A robot's drive-wheel arm swings 2.1 degrees up and down on a pin, and this pin is yours. It passes through two welded lugs, each 10 mm thick with a 16 mm hole, 141 mm apart over their outer faces. Between them turns the arm's boss, 120 mm long, with a sintered bronze bush of 16 mm bore and 25 mm length at each end.

A fitter must be able to put the pin in from the wheel side and draw it out again with hand tools, to change the whole wheel unit. On that side the side rail's inner face is 18.5 mm beyond the lug, with an opening in line with the pin.

The drive can push the wheel fore and aft with 1,000 N, acting 40 mm outboard of the boss's middle. Volume is 2,000 pins a year.

A headed pin with a clip goes in from one side and needs no thread. The head, 22 mm across and 4 mm thick, stops against the wheel-side lug and fits easily before the side rail.

The shank is 15.94 mm, a running fit in the 16 mm bushes. At the far end a 12 mm groove takes a standard E-clip. It starts 141.5 mm from the head, so the pin floats 0.5 mm and never clamps the lugs.

The outer bush takes 1,000 x 87.5 / 95 = 920 N. Its centre is 18 mm from the lug's, so the pin bends with at most 16.6 N m, or 42 MPa. Wear matters more: the bush sees 920 / (16 x 25) = 2.3 MPa, low for sintered bronze.

C45 is harder than mild steel against the bushes. The pin is turned from bar and blackened, and its tip is chamfered to find the second lug.

The part in CadQuery (millimetres):

```python
"""Pivot pin."""

import cadquery as cq

PIN_PROFILE = [(0, -4), (10.5, -4), (11, -3.5), (11, 0), (7.97, 0), (7.97, 141.5), (6, 141.5), (6, 142.85), (7.97, 142.85), (7.97, 146), (7, 147), (0, 147)]


def turned(profile):
    """Revolves (radius, z) corners about z."""
    return cq.Workplane("XZ").polyline(profile).close().revolve(360, (0, 0), (0, 1))


result = turned(PIN_PROFILE)
```
